Three removable hatches on a vehicle's flat deck have to keep out rain and dust, and this part seals them all; one vehicle needs one, so 100 a year. Measured forward from the deck's middle, the openings run from -169 to 169 mm and from 220 to 428 mm, both 600 mm wide, and from -540 to -220 mm at 600 mm width with a 370 mm wide extension back to -660 mm. Each hatch laps its opening by 24 mm and comes to rest 4 mm above the deck on 12 mm round spacers, 31 in all, whose centres lie 12 mm outside the openings' edges.

The spacers fix the gap at 4 mm, so I choose 6 mm closed-cell EPDM foam, squeezed by a third whatever the screws' torque. It stays glued to the deck, where it isn't damaged when a hatch is put down.

The band starts 1 mm outside each opening and ends 26 mm outside it, 2 mm beyond the hatch. Between neighbouring openings, 51 mm apart, the two bands then overlap by 1 mm and join. The seal becomes one piece of about 1,140 x 652 mm without butt joints that could leak or be laid in the wrong place.

Thirty-one 12 mm holes fit round the spacers and also place the foam on the deck. About 5 mm of foam is left between spacer and opening, the narrowest part of the seal, so it needs care when it is laid. A laser cuts the whole outline without a die.

The model, in CadQuery:

```python
"""Hatch gasket."""

import cadquery as cq

HATCH_HALF, NOSE_HALF, HATCH_LAP = 300, 185, 24
BATTERY_EDGE, DRIVE_EDGES, FUSE_EDGES, REAR_STEP = 169, (220, 428), (527, 660), 540
OPENINGS = {"Hatch": [(-BATTERY_EDGE, BATTERY_EDGE, HATCH_HALF)], "Drive hatch": [(*DRIVE_EDGES, HATCH_HALF)],  # from, to, half width
            "Rear hatch": [(-REAR_STEP, -DRIVE_EDGES[0], HATCH_HALF), (-FUSE_EDGES[1], -DRIVE_EDGES[0], NOSE_HALF)],
            "Fuse hatch": [(*FUSE_EDGES, NOSE_HALF)]}
SCREW_IN = HATCH_LAP / 2
WIDE_ROW, NOSE_ROW = [k * (HATCH_HALF + SCREW_IN) / 3 for k in (-3, -1, 1, 3)], [k * (NOSE_HALF + SCREW_IN) for k in (-1, 0, 1)]
SCREW_ROWS = {"Hatch": [(-BATTERY_EDGE - SCREW_IN, WIDE_ROW), (0, WIDE_ROW[::3]), (BATTERY_EDGE + SCREW_IN, WIDE_ROW)],
              "Drive hatch": [(DRIVE_EDGES[0] - SCREW_IN, WIDE_ROW), (DRIVE_EDGES[1] + SCREW_IN, WIDE_ROW)],
              "Rear hatch": [(SCREW_IN - DRIVE_EDGES[0], WIDE_ROW), (-(REAR_STEP + DRIVE_EDGES[0]) / 2, WIDE_ROW[::3]),
                             (-REAR_STEP - SCREW_IN, WIDE_ROW[::3] + NOSE_ROW[::2]), (-FUSE_EDGES[1] - SCREW_IN, NOSE_ROW)],
              "Fuse hatch": [(FUSE_EDGES[0] - SCREW_IN, NOSE_ROW[::2]), (FUSE_EDGES[0] - SCREW_IN, (-66, 66)), (FUSE_EDGES[1] + SCREW_IN, NOSE_ROW)]}
HATCH_SCREWS = {name: [(x, y) for x, ys in rows for y in ys] for name, rows in SCREW_ROWS.items()}
GASKET_T = 6
SPACER_D = 12


def hatch_outline(names, grow, thickness):
    """The deck's openings under these hatches, grown all round."""
    outline = cq.Workplane("XY")
    for start, end, half_width in [box for name in names for box in OPENINGS[name]]:
        outline = (
            outline.moveTo((start + end) / 2, 0)
            .rect(end - start + 2 * grow, 2 * (half_width + grow))
            .extrude(thickness)
        )
    return outline.edges("|Z").fillet(10)


names = ("Hatch", "Drive hatch", "Rear hatch")

gasket = (
    hatch_outline(names, HATCH_LAP + 2, GASKET_T)
    .cut(hatch_outline(names, 1, GASKET_T))
    .faces(">Z")
    .workplane(origin=(0, 0, 0))
    .pushPoints([p for name in names for p in HATCH_SCREWS[name]])
    .hole(SPACER_D)
)

result = gasket
```
